A picking head has to be bolted to the last joint of a robot arm. The joint's output is a 35 mm disc with four M2.5 threads on 26 mm diameter, at 45° to the x axis, and two 2 mm dowels on the same circle, on the y axis, that stand 4 mm out. Its fixed housing, 42 mm across, lies only 2.5 mm behind the disc's face.

The head's frame is a 6 mm plate, set edge-on along x, with M3 threads in its edge at x ±21. An 8 mm cable tube is bonded in on the axis. The joint gives 7.5 N m at its peak; the load on the head adds 1 N m of bending. The flange is bolted to the head first, then to the joint. 24 a year.

The head's screws lie at ±21 mm, outside the 35 mm disc, so the flange is a disc with two ears, 9.6 mm wide. The ears turn over the fixed housing with 2.5 mm of air. Their M3 heads therefore can't stand out, and are sunk 3.2 mm into the back, which is possible because the head is bolted on first.

The four M2.5 screws go in from the front, past the edge-on plate, with their heads sunk 2.5 mm. Two 2.02 mm holes fit the dowels, which centre the head and set its angle. If the dowels took the whole 7.5 N m, each would carry 7.5 / 0.026 = 288 N.

A thickness of 8 mm leaves 4.8 mm under the ear screws' heads and gives the cable tube a long bonded seat in its 8.03 mm hole, so that it stands square.

I mill it from 6061-T6 in two set-ups, one a face, and anodise it. Fillets of 3 mm join the ears to the disc.

CAD program (FreeCAD, mm):

```python
"""Head flange. Lies on the roll joint's output, with z along the head."""

import math
import FreeCAD as App
import Part
from FreeCAD import Vector

SMALL_DOWEL = 2
REDUCERS = {
    20: dict(od=95, ft=8, pcd=84, n=12, m=3, body=74, depth=25.5, out=19, low=32.5, bore=21, shaft=26, outd=62, opcd=46, on=8, om=4, deep=6, ind=34, ipcd=26),
    17: dict(od=84, ft=7, pcd=74, n=12, m=3, body=64, depth=28.5, out=20, low=35.5, bore=19, shaft=24, outd=54, opcd=40, on=12, om=3, deep=4.5, ind=32, ipcd=25.5),
    11: dict(od=58, ft=5, pcd=50, n=4, m=2.5, body=42, depth=18, out=15, low=26, bore=10, shaft=14, outd=35, opcd=26, on=4, om=2.5, deep=5, ind=14, ipcd=0)}
SLEEVE_FIT = 8.03
HEAD_FLANGE_T = 8
HEAD_FLANGE_SCREW = 21
CLEAR = {1.6: 1.8, 2: 2.4, 2.5: 2.9, 3: 3.4, 4: 4.5, 5: 5.5, 6: 6.6, 8: 9, 10: 11}
Z = Vector(0, 0, 1)
SIDES = (-1, 1)


def polar(radius, degrees):
    return radius * math.cos(math.radians(degrees)), radius * math.sin(math.radians(degrees))


def circle_of(pcd, count, start=0):
    return [polar(pcd / 2, start + 360 * k / count) for k in range(count)]


def output_holes(size):
    return circle_of(REDUCERS[size]["opcd"], REDUCERS[size]["on"], 180 / REDUCERS[size]["on"])


def output_pins():
    return circle_of(REDUCERS[11]["opcd"], 2, 90)


def slot(length, width, height):
    """A slot along x, with length between the centres of its ends."""
    x, r = length / 2, width / 2
    outline = Part.Wire([
        Part.LineSegment(Vector(-x, -r, 0), Vector(x, -r, 0)).toShape(),
        Part.Arc(Vector(x, -r, 0), Vector(x + r, 0, 0), Vector(x, r, 0)).toShape(),
        Part.LineSegment(Vector(x, r, 0), Vector(-x, r, 0)).toShape(),
        Part.Arc(Vector(-x, r, 0), Vector(-x - r, 0, 0), Vector(-x, -r, 0)).toShape()])
    return Part.Face(outline).extrude(Z * height)


def holes(shape, places, d, depth, z=0, way=-Z):
    """Holes that go down, or another way, from points (x, y) at height z."""
    return shape.cut([Part.makeCylinder(d / 2, depth, Vector(x, y, z), way) for x, y in places])


flange = Part.makeCylinder(REDUCERS[11]["outd"] / 2, HEAD_FLANGE_T)
flange = flange.fuse(slot(2 * HEAD_FLANGE_SCREW, 9.6, HEAD_FLANGE_T)).removeSplitter()
corners = [e for e in flange.Edges
           if e.BoundBox.ZLength > HEAD_FLANGE_T / 2 and abs(e.CenterOfMass.x) < 18]
flange = flange.makeFillet(3, corners)

flange = holes(flange, [(0, 0)], SLEEVE_FIT, HEAD_FLANGE_T, HEAD_FLANGE_T)
flange = holes(flange, output_pins(), SMALL_DOWEL + 0.02, HEAD_FLANGE_T, HEAD_FLANGE_T)
flange = holes(flange, output_holes(11), CLEAR[2.5], HEAD_FLANGE_T, HEAD_FLANGE_T)
flange = holes(flange, output_holes(11), 4.9, 2.5, HEAD_FLANGE_T)
ears = [(side * HEAD_FLANGE_SCREW, 0) for side in SIDES]
flange = holes(flange, ears, CLEAR[3], HEAD_FLANGE_T, way=Z)
flange = holes(flange, ears, 6, 3.2, way=Z)

result = flange
Part.show(result)
```
